- Sheet for the core of an eight-pole magnet rotor; the stack is 100 mm long.
- Outside: eight arc magnets in each ring, 8 mm thick, inner radius 41.04 mm, each covering 38° and spaced 45°. They are glued on, and need to be placed evenly without a fixture. One is centred over the key.
- Inside: shaft seat 47.9 mm, bonded with epoxy; key 14 mm wide, its top 27.5 mm from the axis.
- Flux 0.855 mWb a pole, steady in this core.
- Torque 28 N m, speed 2000 r/min; low inertia is welcome.
- Yearly need: 150,000.

The flux in this core hardly changes as it turns, so eddy currents are small and thin silicon steel would be wasted. Plain DC01 at 2 mm carries the flux, and 50 sheets make the stack. A progressive die strikes bore and outline at one station, so they run true to each other.

The outline is 82 mm, which leaves 0.04 mm for glue under the magnets. Eight nibs, 4.6 mm wide and 1.5 mm high, stand in the 5 mm gaps between them and place each within about 0.2 mm a side. Eight 9 mm holes lie in line with the nibs and take about 0.4 kg out of the stack. The 8 mm of iron left there carries half a pole's flux at 0.43 mWb / 800 mm² = 0.54 T.

The bore is 48 mm, with room for epoxy on the shaft. The keyway clears the key by 0.04 mm in width and 0.2 mm above.

The part in CadQuery (millimetres):

```python
"""Rotor lamination."""

import cadquery as cq

STACK = 100
Z_STACK = -134
POLES, CORE_D, CORE_SEAT = 8, 82, 48
CORE_SHEET = 2  # the flux in the rotor is steady, so its sheets may be thick
CORE_HOLE, CORE_HOLE_PCD, NIB_W, NIB_H = 9, 66, 4.6, 1.5
CORE_KEY = (14, 9, 90, 5.5, Z_STACK - STACK / 2, CORE_SEAT)
KEY_HEADROOM = 0.2


def keyway_top(key):
    """From the axis to the floor of the keyway in the hub."""
    _, height, _, depth, _, seat = key
    return seat / 2 - depth + height + KEY_HEADROOM


nibs = (
    cq.Workplane("XY")
    .polarArray(CORE_D / 2, 180 / POLES, 360, POLES)
    .rect(2 * NIB_H, NIB_W)
    .extrude(CORE_SHEET)
    .edges("|Z")
    .fillet(0.4)
)  # these place the magnets
holes = (
    cq.Workplane("XY")
    .polarArray(CORE_HOLE_PCD / 2, 180 / POLES, 360, POLES)
    .circle(CORE_HOLE / 2)
    .extrude(CORE_SHEET)
)
keyway = (
    cq.Workplane("XY")
    .rect(CORE_KEY[0] + 0.04, keyway_top(CORE_KEY), centered=(True, False))
    .extrude(CORE_SHEET)
)

lamination = (
    cq.Workplane("XY")
    .circle(CORE_D / 2)
    .circle(CORE_SEAT / 2)
    .extrude(CORE_SHEET)
    .union(nibs)
    .cut(holes)
    .cut(keyway)
)

result = lamination
```
